- Front bearing block of a walking robot's foot. A second block behind the ankle shares the load.
- All sizes count from the ankle's centre; x forward, z up.
- It holds a bush of 10 × 12 × 7 for the foot's roll journal, which lies along x at z = 0. The journal's shoulder is at x = 20.9 and its end at x = 30.
- It stands on the foot plate, in a groove 20.06 wide whose floor is at z = -49. The plate has holes for M5 screws from below at x = 28 and 42.
- The shin's fork is 24 wide inside and closes 38 mm from the centre. With the shin upright, its cheeks end 13 mm ahead of the centre. It swings forward over the block by up to 38 degrees.
- Load: 1.6 kN down on the journal at the ankle drives' peak; the foot rolls by 25 degrees each way.
- Snow and grit; 100 a year.

The block carries 1.6 kN from a journal 49 mm above the foot plate, and its top must fit inside the shin's fork. I mill it from 7075 as a profile 20 wide. That fills the groove, which keeps it in line with the rear block, and leaves 2 mm on each side in the fork while the foot is not rolled.

The upper part is 9 thick, from x = 21 to 30, so it covers the whole journal. Its top ends 10 above the axis and leaves 4 mm of metal over the bush. The farthest corner lies 32.2 mm from the ankle's centre, inside the fork's 38. With square edges the top's rear corners strike the fork's cheeks: with the shin 38 degrees forward and the foot rolled by 16, they stand 12.4 from the middle, 0.4 mm into the cheek. So both upper edges along x have a chamfer of 4 mm. Rolled by 25 degrees, the top then reaches 10 cos 25° + 6 sin 25° = 11.6 from the middle, within the fork's 12, and the bush keeps its 4 mm of metal. Pressure on the bush is 1,600 / (10 × 7) = 23 MPa.

Below the journal a 10 mm hollow leads into a foot 27 long. This gives room for two M5 threads, 14 apart and 12 deep, one under the journal and one ahead of it, so the block cannot rock on a single screw.

The part in CadQuery (millimetres):

```python
"""Toe lug."""

import math
import cadquery as cq

LEAD_IN = 0.4
ANKLE_BUSH, LUG_X, LUG_HALF, LUG_FOOT = (10, 12, 7), (21, 30), 10, -49
FOOT_TOP = -48
LUG_SCREW_X = (-60, -28, 28, 42)

HOLLOW_X, HOLLOW_Z, HOLLOW_R = LUG_X[1] + 10, -10, 10
TOE = (48, FOOT_TOP + 15)


def hollow(angle):
    """A point on the hollow between the toe and the upright."""
    a = math.radians(angle)
    return HOLLOW_X + HOLLOW_R * math.cos(a), HOLLOW_Z + HOLLOW_R * math.sin(a)


# the slope from the toe runs tangent into the hollow
dx, dz = TOE[0] - HOLLOW_X, TOE[1] - HOLLOW_Z
tangent = math.degrees(math.atan2(dz, dx) - math.acos(HOLLOW_R / math.hypot(dx, dz)))

lug = (
    cq.Workplane("XZ")
    .moveTo(LUG_X[0], LUG_FOOT)
    .lineTo(48, LUG_FOOT)
    .lineTo(*TOE)
    .lineTo(*hollow(tangent))
    .threePointArc(hollow((tangent - 180) / 2), (LUG_X[1], HOLLOW_Z))
    .lineTo(LUG_X[1], 10)
    .lineTo(LUG_X[0], 10)
    .close()
    .extrude(LUG_HALF, both=True)
)
lug = lug.faces(">Z").edges("|X").chamfer(4)  # clears the shin's fork as the foot rolls

# A seat with its lead-in.
bush = cq.Workplane("YZ", origin=(LUG_X[0], 0, 0)).circle(ANKLE_BUSH[1] / 2).extrude(10)
lug = lug.cut(bush).faces("<X").edges("%CIRCLE").chamfer(LEAD_IN)

screws = (
    cq.Workplane("XY", origin=(0, 0, LUG_FOOT))
    .pushPoints([(x, 0) for x in LUG_SCREW_X[2:4]])
    .circle(5 / 2)
    .extrude(12)
)
lug = lug.cut(screws)

result = lug
```
